In a laser engraver, this bracket ties the moving carriage to its drive belt, which runs inside a hollow beam that is open underneath. Measured back from the carriage's rear face and up from the bench, the beam's front is at 2 mm, its underside at z 83 and its opening from 21 to 48 mm; a guide rod let into that underside, 4 to 10 mm back, reaches down to z 80.7; the 6 mm belt has its back at 29.5 mm and its middle at z 88, where a clamp with two M3 screws, 7 mm apart at z 80.5, presses it on. Two more M3 screws, 7 mm apart at z 67, hold the bracket to the carriage, a wheel's rim passes 11 mm to one side of its middle, and buffers hanging from z 83 to 74, 17 mm back, must meet it at both ends of travel, at one of which it also presses the home switch's lever, at z 75 to 78.6 and from 24 mm back; the belt pulls with up to 55 N, and 3,000 are made a year.

The bracket has to pass under the beam and rise into its opening, which makes a cranked shape with one constant section. It is therefore extruded in 6063, sawn to 16 mm, drilled and tapped. That width leaves 3 mm to the wheel.

All three limbs are 3 mm thick. The bridge lies at z 74 to 77, 6 mm under the beam, 3.7 mm under the guide rod and level with the buffers' lower ends, so its sides serve as the end stops, and one of them works the home switch. The upright's rear face lies exactly at the belt's back.

The belt pulls 21 mm above the carriage screws and 29.5 mm behind the carriage. That puts 55 x 21 / 7 = 165 N sideways on each screw and at most 55 x 29.5 / 7 = 232 N of tension on one, which M3 takes easily. The foot's 16 x 3 mm section is twisted over a 28 mm lever: 55 x 28 / 42 mm³ = 37 MPa of shear, about a third of what this alloy bears. Two inside corners are rounded to 1 mm.

The part in FreeCAD (millimetres):

```python
"""X anchor. y counts back from the beam's front face, so the carriage's rear face is at y = -2; z counts up from the bench, and x from the bracket's middle."""

import FreeCAD as App
import Part
from FreeCAD import Vector
from math import hypot, pi

WALL = 2.5
SIDES = (-1, 1)
BEARING_625 = (5, 16, 5, 8.5, 8.51)
SPACER_L = 4.5
WHEEL_OUT = SPACER_L + BEARING_625[2] / 2
TEETH = 16
BELT_PITCH = 2
BELT_W = 6
BELT_T = 0.63
PITCH_R = TEETH * BELT_PITCH / 2 / pi
PULLEY_R = round(PITCH_R - 0.254, 2)
BELT_R = PULLEY_R + BELT_T
IDLER_HUB = 8.5
SHIM_T = 0.25
IDLER_STACK = IDLER_HUB + 2 * SHIM_T
BLOCK = 10
ANCHOR_L, ANCHOR_T, KEEPER_OFF, KEEPER_PITCH = 16, 3, 7.5, 7
BEAM_HI = 105
X_ROD_V = 5
X_BELT_V = 33
X_BELT_Z = BEAM_HI - WALL - BLOCK - IDLER_STACK / 2
X_ANCHOR_Z = 67
X_BRIDGE = (74, 77)
PLATE_BACK = X_ROD_V - WHEEL_OUT
Y = Vector(0, 1, 0)
CLEAR = {2: 2.4, 2.5: 2.9, 3: 3.4, 4: 4.5, 5: 5.5}


def corners(solid, points):
    """The edges along x that pass through these (y, z) points."""
    return [e for e in solid.Edges
            if e.BoundBox.XLength > ANCHOR_L / 2 and e.BoundBox.YLength < 0.01 and e.BoundBox.ZLength < 0.01
            and any(hypot(e.CenterOfMass.y - y, e.CenterOfMass.z - z) < 0.01 for y, z in points)]


X_GRIP_V = X_BELT_V - BELT_R


def x_anchor_section():
    """Reaches from the carriage under the beam and its guide rod, and up to the belt's front run."""
    top = X_BELT_Z + BELT_W / 2 + 0.5
    points = [(PLATE_BACK, X_ANCHOR_Z - 4),
              (PLATE_BACK + ANCHOR_T, X_ANCHOR_Z - 4),
              (PLATE_BACK + ANCHOR_T, X_BRIDGE[0]),
              (X_GRIP_V, X_BRIDGE[0]),
              (X_GRIP_V, top),
              (X_GRIP_V - ANCHOR_T, top),
              (X_GRIP_V - ANCHOR_T, X_BRIDGE[1]),
              (PLATE_BACK, X_BRIDGE[1])]
    outline = [Vector(-ANCHOR_L / 2, y, z) for y, z in points]
    return Part.Face(Part.makePolygon(outline + outline[:1]))


X_ANCHOR_HOLES = [*[Part.makeCylinder(CLEAR[3] / 2, ANCHOR_T, Vector(k * KEEPER_PITCH / 2, PLATE_BACK, X_ANCHOR_Z), Y) for k in SIDES],
                  *[Part.makeCylinder(3 / 2, ANCHOR_T, Vector(k * KEEPER_PITCH / 2, X_GRIP_V, X_BELT_Z - KEEPER_OFF), -Y) for k in SIDES]]


def make_x_anchor():
    p = x_anchor_section().extrude(Vector(ANCHOR_L, 0, 0))
    p = p.makeFillet(1, corners(p, [(PLATE_BACK + ANCHOR_T, X_BRIDGE[0]), (X_GRIP_V - ANCHOR_T, X_BRIDGE[1])]))
    return p.cut(X_ANCHOR_HOLES)


result = make_x_anchor()
Part.show(result)
```
